Behind a robot's thin steel rear wall, this part carries a hand-turned switch in a recess.

Requirements, from the switch's axis and the wall's inner face:
- The wall is 1.2 mm steel with a 62 mm opening on the axis; nothing may show or protrude outside.
- A round plastic liner, 67 mm across and 12.5 mm high, lies between wall and bracket. It is slid in from the side after the bracket is fixed.
- The switch has a 22 mm neck with a key that points up, 2.9 mm wide and reaching 12.7 mm from the axis. Its keyway is to IEC 60947-5-1: 3.2 mm wide, reaching 13 mm from the axis. A nut clamps neck, liner and bracket.
- Its 30 × 30 mm body lies behind the bracket.
- A window pane bonded to the wall ends 39 mm to one side of the axis.
- It takes the push and twist of a hand.
- The wall is painted; 300 a year.

A top hat in 1.2 mm DC01 matches the wall's thickness, so its feet can be spot welded to it without a mark like a screw head outside. It is laser cut and folded, feet first.

The feet go above and below the axis. Set sideways they would reach 49 mm and run into the window pane at 39 mm. This also leaves the side away from the pane open for the liner. The strip is 36 mm wide, a little more than the switch's body.

Between crown and wall there is 12.8 mm, which lets the 12.5 mm liner slide in; the legs are 71.6 mm apart inside for its 67 mm. The crown has a 22.3 mm hole with the standard keyway, so the twist goes from the switch into steel and not into the liner or the nut. The feet are 12 mm long.

The model, in CadQuery:

```python
"""Well bracket."""

import cadquery as cq

SKIN = 1.2
BUTTON_D = 22
BUTTON_KEY = (3.2, 13)
WELL_DEPTH = 11
WELL_FLOOR = 3
WELL_BRACKET, WELL_BRACKET_FOOT = (74, 36), 12


def hat(width, height, foot):
    """The corners of a top-hat section that stands on its crown, feet up."""
    return [(-width / 2 - foot, height), (-width / 2, height), (-width / 2, 0), (width / 2, 0), (width / 2, height), (width / 2 + foot, height)]


def make_well_bracket():
    """Drawn feet up: z = 0 is the crown's back, the wall's inner face lies at z = 14, and y points up the wall. It is spot welded inside the rear wall, and the switch's nut clamps the liner to it; a keyway stops the switch turning."""
    width, length = WELL_BRACKET
    top = WELL_DEPTH + WELL_FLOOR
    face = hat(width, top - SKIN, WELL_BRACKET_FOOT)
    back = [(y, z + SKIN) for y, z in hat(width - 2 * SKIN, top - SKIN, WELL_BRACKET_FOOT + SKIN)]

    def at_bend(edge):
        return abs(edge.Center().y) < width / 2 + SKIN

    bracket = cq.Workplane("YZ").polyline(face + back[::-1]).close().extrude(length / 2, both=True)

    # inside of the bends, then outside
    bracket = (
        bracket.edges("|X")
        .filter(lambda e: at_bend(e) and SKIN / 2 < e.Center().z < top - SKIN / 2)
        .fillet(SKIN)
    )
    bracket = (
        bracket.edges("|X")
        .filter(lambda e: at_bend(e) and not SKIN / 2 < e.Center().z < top - SKIN / 2)
        .fillet(2 * SKIN)
    )

    button = cq.Workplane("XY").workplane(offset=-SKIN).circle((BUTTON_D + 0.3) / 2).extrude(3 * SKIN)
    key = cq.Workplane("XY").box(BUTTON_KEY[0], BUTTON_KEY[1], SKIN, centered=(True, False, False))
    return bracket.cut(button).cut(key)


result = make_well_bracket()
```
